- Job: joins a clamping hook to the forked arm of the crank that pulls it.
- Datum: one outer face of the fork.
- The fork is 16 mm wide with an 8.2 mm gap, so each lug is 3.9 mm thick. The bores are 8 mm with 0.5 mm chamfers.
- The hook fills the gap: 8 mm thick, 8 mm bore. It turns up to 45° against the crank.
- The joint moves past the front edges of two frame cheeks, which come within 6.7 mm of the pin's axis. A sheet cover begins 20 mm outside each face of the fork.
- Worst load is 2.2 kN across the axis.
- Greased, in welding dust. It must be removable.
- Yearly need: 1,000.

The load enters through the hook and leaves through two lugs. Double shear gives only 2,200 / (2 × 50) = 22 MPa. Bending decides: 1,100 N at about 4 mm is 4.5 N·m, or 90 MPa in a pin of 7.97 mm.

The hook rocks under load, so the surface matters more than the core. The pin is turned from 16MnCr5, case-hardened and ground.

The cheeks leave a radius of 6.7 mm round the axis. A head 2 mm thick and 11 mm across fits inside it and stops the pin on one face. On the other an E-clip sits in a 6 mm groove, 0.1 mm off the fork. The shank ends 2.5 mm beyond the fork, leaving 1.65 mm of metal behind the clip.

A 0.5 mm radius under the head avoids a sharp corner in hardened steel, and the bore's chamfer gives it room.

CAD program (FreeCAD, mm):

```python
"""Drive pin. The head stands on z = 0."""

import FreeCAD as App
import Part
from FreeCAD import Vector
from math import sqrt

LEAD_IN = 0.5
HOLE_BREAK = 0.3
ROOT_R = 0.5  # in the shoulders of hardened pins
RUNNING_PLAY = 0.03  # off the diameter of each pivot pin
CRANK_W = 16
DRIVE_D, DRIVE_HEAD_D, DRIVE_HEAD_T, DRIVE_END = 8, 11, 2, 2.5
DRIVE_CLIP = (6, 0.7)
CLIP_PLAY = 0.1
GROOVE_PLAY = 0.05


def section(corners, root):
    """Half the section of a round piece, from corners (radius, z), closed by an arc through root."""
    points = [Vector(x, 0, z) for x, z in corners]
    arc = Part.Arc(points[-1], Vector(root[0], 0, root[1]), points[0]).toShape()
    return Part.Face(Part.Wire(Part.makePolygon(points).Edges + [arc]))


r, head, end, groove = (DRIVE_D - RUNNING_PLAY) / 2, DRIVE_HEAD_D / 2, -CRANK_W - DRIVE_END, -CRANK_W - CLIP_PLAY
groove_r = DRIVE_CLIP[0] / 2
groove_end = groove - DRIVE_CLIP[1] - GROOVE_PLAY

profile = section(
    [
        (r + ROOT_R, 0),
        (head, 0),
        (head, DRIVE_HEAD_T - HOLE_BREAK),
        (head - HOLE_BREAK, DRIVE_HEAD_T),
        (0, DRIVE_HEAD_T),
        (0, end),
        (r - LEAD_IN, end),
        (r, end + LEAD_IN),
        (r, groove_end),
        (groove_r, groove_end),
        (groove_r, groove),
        (r, groove),
        (r, -ROOT_R),
    ],
    (r + ROOT_R - ROOT_R / sqrt(2), -ROOT_R + ROOT_R / sqrt(2)),
)
pin = profile.revolve(Vector(0, 0, 0), Vector(0, 0, 1), 360)

result = Part.makeSolid(pin.Shells[0])
Part.show(result)
```
